Cables enter and leave a spraying aircraft's hollow aluminium side beams through four open mouths, and each mouth needs a lining that keeps them off the metal. The hollow is 48.6 mm high and 25.9 mm wide at mid-height, with one side wall leaning 1°. Up to seven leads pass: two of 9 mm, two of 5 mm and three of 3 mm. They already carry lugs or plugs when they are laid in, and two of the mouths have no 9 mm leads. Screw tips stand up to 1.4 mm into the hollow from above and below, 6 mm inside the mouth, and may be used. The aircraft vibrates, is hosed down daily and meets spray chemicals, and water must be able to leave the beam. 12,000 are needed a year.

The lining has to grip leads, stay in place and let water out, so I mould it in EPDM, which stands water and weather. The body is 26.3 x 49 mm, a squeeze of 0.2 mm a side at mid-height. It reaches 16 mm in, and a 2 mm flange stops it at the mouth.

Only a 3 mm web at the inner end holds the leads. Its holes are 13% smaller than the cables: 7.8, 4.3 and 2.6 mm. The heavy pair sits lowest, one above the other. The fitter slits the grommet from the top through each hole, so leads go in with their lugs on and the slits close. Where there are no 9 mm leads, those holes stay empty.

Grooves 5 mm wide and 1.7 mm deep, top and bottom, take the screw tips, which then keep the grommet in. A notch 8 mm wide at its inner end runs through the bottom wall as a drain.

CAD program (build123d, mm):

```python
"""Beam grommet. Its origin is the middle of a beam's mouth, with y up and z out of the beam. The tips of the beam's end screws stand in its two grooves and keep it in."""

import math
from build123d import *

DRAFT = 1.0
SHUT_OFF = 3.0  # the lean of an edge along which a mould's halves shut on each other
DOWN = (0, 0, -1)
CUT = Mode.SUBTRACT
BEAM_HALF, BEAM_HIGH, BEAM_END, BEAM_FLANGE, BEAM_WEBS = 15, 55, 149, 3.2, (1.6, 3)
BEAM_SCREWS = [(x, y) for x in (-8, 3) for y in (119, 143)]
GROMMET_DEEP, GROMMET_WEB, GROMMET_FLANGE, GROMMET_WALLS, GROMMET_GRIP, GROMMET_DRAIN = 16, 3, 2, (2, 3), 0.2, (8, 2.5)
PACK_LANES, MOTOR_LANES, SIGNAL_LANES = [(0, 2), (0, -9)], [(5.5, 10), (-5.5, 10)], [(x, 17) for x in (-6, 0, 6)]  # outward and upward from the grommet's middle
SEAL_SQUEEZE = 0.13


def tan(degrees):
    return math.tan(math.radians(degrees))


def oblong(x0, x1, y0, y1):
    return [(x0, y0), (x1, y0), (x1, y1), (x0, y1)]


def peg(at, way, d, length, draft=0.0):
    """A boss, pin or hole that starts with diameter d and narrows by its draft."""
    place = Plane(at, z_dir=way)
    return Solid.make_cone(d / 2, d / 2 - length * tan(draft), length, place) if draft else Solid.make_cylinder(d / 2, length, place)


def pad(outline, z0, z1, draft=DRAFT, r=0.0, on=Plane.XY):
    """An outline at z0 with corners of radius r, drawn to z1; it narrows by its draft."""
    with BuildSketch(on.offset(z0)) as plan:
        clockwise = sum(a[0] * b[1] - a[1] * b[0] for a, b in zip(outline, outline[1:] + outline[:1])) < 0
        Polygon(*(outline[::-1] if clockwise else outline), align=None)
        if r:
            fillet(plan.vertices(), r)
    with BuildPart() as block:
        extrude(plan.sketch, amount=z1 - z0, taper=draft)
    return block.part


GROMMET_X = (BEAM_WEBS[0] - BEAM_WEBS[1] + BEAM_HIGH / 2 * tan(DRAFT)) / 2  # the middle of the beam's hollow
GROMMET_HALF = (BEAM_HALF - BEAM_WEBS[0] + GROMMET_X + GROMMET_GRIP, BEAM_HIGH / 2 - BEAM_FLANGE + GROMMET_GRIP)
GROMMET_LEADS = ((PACK_LANES, 9), (MOTOR_LANES, 5), (SIGNAL_LANES, 3))


def grommet_drain():
    (drain, high), floor = GROMMET_DRAIN, -GROMMET_HALF[1]
    return pad(oblong(-drain / 2, drain / 2, floor - 1, floor + GROMMET_WALLS[1] + high), -GROMMET_DEEP, GROMMET_FLANGE, -SHUT_OFF)


# The fitter slits it from the top through each hole, so that leads lay in with their lugs on; the slits close
(half_x, half_y), (side_wall, end_wall), screws = GROMMET_HALF, GROMMET_WALLS, BEAM_SCREWS[1][1] - BEAM_END
with BuildPart() as grommet:
    with BuildSketch():
        RectangleRounded(2 * half_x, 2 * half_y, 1.5)
    extrude(amount=-GROMMET_DEEP)
    chamfer(grommet.edges().group_by(Axis.Z)[0], 1)
    add(pad(oblong(-half_x - 1.2, half_x + 1.2, -half_y - 1, BEAM_HIGH / 2), 0, GROMMET_FLANGE, 0, 1.5))
    with BuildSketch(Plane.XY.offset(GROMMET_FLANGE)):
        RectangleRounded(2 * (half_x - side_wall), 2 * (half_y - end_wall), 3)
    extrude(amount=GROMMET_WEB - GROMMET_DEEP - GROMMET_FLANGE, mode=CUT)
    chamfer(grommet.faces().sort_by(Axis.Z)[-1].inner_wires()[0].edges(), 1)
    for lanes, d in GROMMET_LEADS:
        add([peg((*lane, 0), DOWN, round((1 - SEAL_SQUEEZE) * d, 1), GROMMET_DEEP) for lane in lanes], mode=CUT)
    add([pad(oblong(-BEAM_HALF, BEAM_HALF, end * (half_y - 1.7), end * BEAM_HIGH), screws - 2.5, screws + 2.5, 0) for end in (1, -1)], mode=CUT)
    add(grommet_drain(), mode=CUT)

result = grommet.part
```
